Nine places in the recorder carry two small cable pulleys side by side, and each needs an axle fixed at one end only. That makes 2,700 a year.

Distances are from the carrier's face. The carrier is aluminium, with a reamed hole 2.5 mm across and at least 4.5 mm deep. The pulleys run on 683 bearings: 3 mm bore, 3 mm wide, inner ring 4.3 mm across. Their middles must lie at 3.0 and 7.5 mm. A loose 1.5 mm spacer with a 3.05 mm bore goes in front of each bearing. The outer ring is held in the pulley, whose lip leaves a 6.2 mm opening.

At the tightest place, another part passes 10.5 mm from the face.

The worst load is 39 N on each pulley, both the same way, when two cables turn back at their peak pull. The axle doesn't rotate. It must keep the bearings on, indoors, for the life of the instrument.

The root decides this pin. Its bending moment is 39 N x 3.0 mm + 39 N x 7.5 mm = 410 N mm. On a 2.52 mm tail that gives 32 x 410 / (π x 2.52³) = 260 MPa. Annealed free-cutting 303 yields at about 240 MPa, which is too little. Stainless 420 has around 345 MPa even when annealed, and it turns well from bar.

- **Tail:** 2.52 mm across and 4 mm long, so it presses into the 2.5 mm hole with 0.02 mm of interference and doesn't reach the bottom. A small chamfer starts it.
- **Seat:** 3 mm across and 9 mm long, exactly two spacers and two bearings. Its shoulder stops against the carrier's face.
- **Head:** 4.4 mm across and 1 mm thick. It covers the inner ring and stays clear of the outer one.

The head ends 10 mm from the face, 0.5 mm short of the passing part. The bearings go on from the tail before pressing, so no clip is needed.

CAD program (build123d, mm):

```python
"""Long pin."""

from build123d import *

RING_BORE = 3
RING_W = 3
SPACER_L = 1.5
STACK_STEP = RING_W + SPACER_L
PIN_HEAD = (4.4, 1)
PIN_TAIL = (2.52, 4)


def outline(points):
    """A sketch through the points; a third number rounds that corner."""
    with BuildSketch() as shape:
        Polygon(*[p[:2] for p in points], align=None)
        for u, v, radius in (p for p in points if len(p) == 3):
            fillet(shape.vertices().sort_by_distance((u, v, 0))[0], radius)
    return shape.sketch


def turned(points, mode=Mode.ADD):
    """Revolves a half section of radii and heights about z."""
    revolve(Plane.XZ * outline(points), Axis.Z, mode=mode)


def pin_contour(count):
    """From the pressed tail over the seat of count bearings to the head."""
    tail, long, seat = PIN_TAIL[0] / 2, PIN_TAIL[1], count * STACK_STEP
    return [(tail - 0.25, -long), (tail, 0.25 - long), (tail, 0), (RING_BORE / 2, 0), (RING_BORE / 2, seat), (PIN_HEAD[0] / 2, seat), (PIN_HEAD[0] / 2, seat + PIN_HEAD[1])]


count = 2

contour = pin_contour(count)
with BuildPart() as pin:
    turned([(0, contour[0][1]), *contour, (0, contour[-1][1])])

result = pin.part
```
